Job: close the flat underside of a drone's motor housing and keep its speed controller in. Datum: the motor axis, x towards the round nose.
- The housing is 46 mm wide. Its nose has a 32 mm radius about x = 20.5.
- Threads for M2.5 × 6 button screws at (−41, ±19.5) and (40.5, ±19) mm.
- A clamp's pocket, 42 mm wide, runs from x = −55.5 to −44.5 and must be covered.
- The controller, 65 × 35 × 20 mm, lies lengthways in the bay and needs cooling air from below.
- The underside is 5.5 mm above the ground when the aircraft rests on its body. Screw heads take 1.4 mm of that.
- The load is the controller's weight and the odd stone or stalk.
- 800 a year.

A flat lid with little load wants thin, stiff sheet. I rout it from 1.5 mm carbon/epoxy in one set-up, drilling included. With the screw heads, 2.6 mm of ground clearance remains, and each screw keeps 4.5 mm in its thread.

The outline follows the housing's sides and nose, and ends square at x = −56.5, 1 mm past the clamp's pocket.

Air comes through one large window, 56.5 × 36 mm. The controller is 65 mm long, so both its ends rest on the sheet while it stays within 4 mm of the window's middle; it must be taped in place. Strips 5 mm wide remain along both sides and tie the front screws to the rear ones. The window's corners are rounded at 1.5 mm. The window also lets in spray, which is the price of the cooling. The screw holes are 2.9 mm, and four 3 mm holes sit near the nose.

The part in CadQuery (millimetres):

```python
"""Box cover."""

from math import sqrt
import cadquery as cq

M2_5_CLEAR = 2.9
WINDOW_R = 1.5
BOX_W = 46
BOX_NOSE = 52.5
BOX_NOSE_R = 32
BOX_CORNER_R = 4
COVER_T, COVER_REAR, COVER_CORNER_R = 1.5, -56.5, 1
COVER_WINDOW_FRONT, COVER_WINDOW_W = 31.5, 36
COVER_WINDOW_REAR = -25
COVER_HOLE_D, COVER_HOLES = 3, ((35, 16), (42.5, 5.5))
COVER_SCREWS = ((-41, 19.5), (40.5, 19))


def both_sides(points):
    return [(x, side * y) for x, y in points for side in (1, -1)]


def nosed_strip(rear):
    """The motor box's plan, from x = rear to its round nose."""
    half, centre = BOX_W / 2, BOX_NOSE - BOX_NOSE_R
    shoulder = centre + sqrt(BOX_NOSE_R ** 2 - half ** 2)
    return (
        cq.Workplane("XY")
        .moveTo(shoulder, half)
        .lineTo(rear, half)
        .lineTo(rear, -half)
        .lineTo(shoulder, -half)
        .threePointArc((BOX_NOSE, 0), (shoulder, half))
        .close()
    )


def cover_window():
    return (
        cq.Workplane("XY")
        .center((COVER_WINDOW_REAR + COVER_WINDOW_FRONT) / 2, 0)
        .rect(COVER_WINDOW_FRONT - COVER_WINDOW_REAR, COVER_WINDOW_W)
        .extrude(COVER_T)
        .edges("|Z")
        .fillet(WINDOW_R)
    )


cover = nosed_strip(COVER_REAR).extrude(COVER_T)
cover = cover.edges("|Z").edges(">X").fillet(BOX_CORNER_R)
cover = cover.edges("|Z").edges("<X").fillet(COVER_CORNER_R)

result = (
    cover.cut(cover_window())
    .faces(">Z")
    .workplane(origin=(0, 0, COVER_T))
    .pushPoints(both_sides(COVER_HOLES))
    .hole(COVER_HOLE_D)
    .faces(">Z")
    .workplane(origin=(0, 0, COVER_T))
    .pushPoints(both_sides(COVER_SCREWS))
    .hole(M2_5_CLEAR)
)
```
